The suction that holds a window cleaning robot on the glass comes from this wheel. Datum: fan axis; heights above the glass, mm.
- 2.8 kPa at 18,500 rpm, with no more than 16.5 mN m.
- Motor shaft from above, 3.17 diameter, ending at 21.5, with a straight knurl of 3.24 from 22.5 to 27.4.
- A flat ring, made of the wheel's own material, closes the wheel below: 68 outside, eye of 26, from 18.9 to 20.4. It is joined for good and may be grooved up to 0.8 deep.
- Air comes up through a fixed collar, 24.8 across, that ends at 20.1.
- Eleven fixed vanes begin at radius 35.
- Motor screw heads hang down to 29.
- Damp air, low vibration; it always turns anticlockwise, seen from above.
- 60,000 a year.

At 68 mm and 18,500 rpm the rim runs at 66 m/s. The 2.8 kPa is then 54 % of air density times speed squared, within reach of backward-curved blades, which also keep the torque down.

Glass-filled nylon is strong enough for the speed: a bored disc sees about 5 MPa at its hole. Back plate, hub and blades are one injection moulding. The blades narrow toward their free edge, so it draws straight out of a two-plate tool.

Nine blades match no multiple of the eleven vanes, which avoids a common beat. They are 6.8 mm tall: 6 mm of air channel and 0.8 mm that enters grooves in the ring, where ultrasonic welding melts them in.

The back plate is 1.5 mm thick and ends at 27.9 mm, 1.1 mm under the screw heads. The hub gives a bore 6.4 mm long. It is reamed to 3.15 mm after moulding, because a cored hole wouldn't run true enough, and the knurl bites into it. Reaming alone doesn't give low vibration: at 18,500 rpm a centre of mass only 0.01 mm off the axis makes 19 mm/s, and 6.3 mm/s is usual for fans. So the wheel, with its ring welded on, is balanced on its motor.

The model, in CadQuery:

```python
"""Impeller."""

import math
import cadquery as cq

FINE_DRAFT = 0.5
LEAD_IN = 0.3
IMPELLER_D, EYE_D, SHROUD_Z, SHROUD_T, BLADE_H, BLADE_T, BLADES, BACK_T, GROOVE_DEPTH = 68, 26, 18.9, 1.5, 6, 1.2, 9, 1.5, 0.8
FAN_HUB_D = 8
FAN_HUB_Z = 21.5
IMPELLER_BORE = 3.15  # reamed; the knurl bites into it


def toward(start, length, angle):
    return start[0] + length * math.cos(math.radians(angle)), start[1] + length * math.sin(math.radians(angle))


BLADE_Z = SHROUD_Z + SHROUD_T
BACK_Z = BLADE_Z + BLADE_H


def blade_outline(thickness):
    """One backward-curved blade."""
    return (
        cq.Workplane("XY", origin=(0, 0, BACK_Z))
        .moveTo(*toward((0, 0), EYE_D / 2 + 2, 0))
        .threePointArc(toward((0, 0), (EYE_D + IMPELLER_D) / 4, -42), toward((0, 0), IMPELLER_D / 2 - 2, -72))
        .wire()
        .offset2D(thickness / 2)
    )


impeller = cq.Workplane("XY", origin=(0, 0, BACK_Z)).circle(IMPELLER_D / 2).extrude(BACK_T)

blade = blade_outline(BLADE_T + 0.1).extrude(-(BACK_Z - BLADE_Z + GROOVE_DEPTH), combine=False, taper=FINE_DRAFT)
for i in range(BLADES):
    impeller = impeller.union(blade.rotate((0, 0, 0), (0, 0, 1), i * 360 / BLADES))

hub = (
    cq.Workplane("XZ")
    .polyline([
        (0, FAN_HUB_Z),
        (FAN_HUB_D / 2 - 1, FAN_HUB_Z),
        (FAN_HUB_D / 2 - 0.5, BACK_Z - 1.5),
        (FAN_HUB_D / 2 + 1, BACK_Z),
        (0, BACK_Z),
    ])
    .close()
    .revolve(360, (0, 0, 0), (0, 1, 0))
)

result = (
    impeller.union(hub)
    .faces(">Z")
    .workplane(origin=(0, 0, BACK_Z + BACK_T))
    .cskHole(IMPELLER_BORE, IMPELLER_BORE + 2 * LEAD_IN, 90)
)
```
